This link keeps a claw's finger parallel. It ties a pivot on the finger to a pivot on the base, exactly 31 mm apart, and an equal link runs on the far side of the finger.

Both pivots are ground steel shoulders of 3.96 mm, greased. Along each shoulder at least 2.8 mm is free for the link and its coat. When the jaws are shut, the edge of the neighbouring crank arm runs parallel to the link, 5 mm from its centreline.

Gripping pulls on the two links with at most 129 N in all, and one of them may have to carry nearly all of it. The link swings through 64°. Play matters more than strength: near the shut position the jaw magnifies it about five times. Classroom dust, 80,000 pieces a year.

Play decides the holes, and the small load decides the rest. Both eyes are reamed to 4 mm, which leaves 0.04 mm on the shoulders, and they stay bare of coating.

The link is blanked from 2.5 mm 6061-T6 sheet. At 80,000 a year a die is much cheaper than cutting outlines one by one. The 2.5 mm leaves room for powder and end play in the 2.8 mm.

Since the load is a pull, the link needs no depth against buckling. The waist is 3 mm wide. The eyes are 7 mm across, which leaves the same 3 mm of metal beside a hole. Either section carries 129 / 7.5 = 17 MPa. The 3.5 mm eye radius stays 1.5 mm clear of the crank arm.

Small 0.8 mm radii join waist and eyes. Each hole has a 0.3 mm lead-in on one face, where the screw enters.

The part in build123d (millimetres):

```python
"""Guide link."""

import math
from build123d import *

LINK_LENGTH = 31
PLATE = 2.5
PIVOT_HOLE = 4  # reamed and left bare; it runs greased on a screw's ground shoulder
EDGE = 0.3  # lead-in chamfers
CORNER_R = 0.8
RIM_R = 0.3  # the blanks' edges, rolled over by die and tumbler
LINK_WAIST, LINK_EYE = 3, 7


def mouths(part, places):
    """The rims of the holes at these places, lower and upper."""
    circles = part.edges().filter_by(GeomType.CIRCLE).filter_by(lambda e: e.is_closed)
    return circles.filter_by(lambda e: any(math.dist((e.arc_center.X, e.arc_center.Y), at) < 0.01 for at in places)).group_by(Axis.Z)


def rims(part):
    """The edges round both faces of a flat piece."""
    levels = part.edges().group_by(Axis.Z)
    return [*levels[0], *levels[-1]]


eyes = [(0, 0), (LINK_LENGTH, 0)]
with BuildPart() as link:
    with BuildSketch() as outline:
        Rectangle(LINK_LENGTH, LINK_WAIST, align=(Align.MIN, Align.CENTER))
        with Locations(*eyes):
            Circle(LINK_EYE / 2)
        fillet([v for v in outline.vertices() if abs(abs(v.Y) - LINK_WAIST / 2) < 0.01], CORNER_R)
    extrude(amount=PLATE)
    fillet(rims(link), RIM_R)
    with Locations(*eyes):
        Hole(PIVOT_HOLE / 2)
    chamfer(mouths(link, eyes)[-1], EDGE)

result = link.part
```
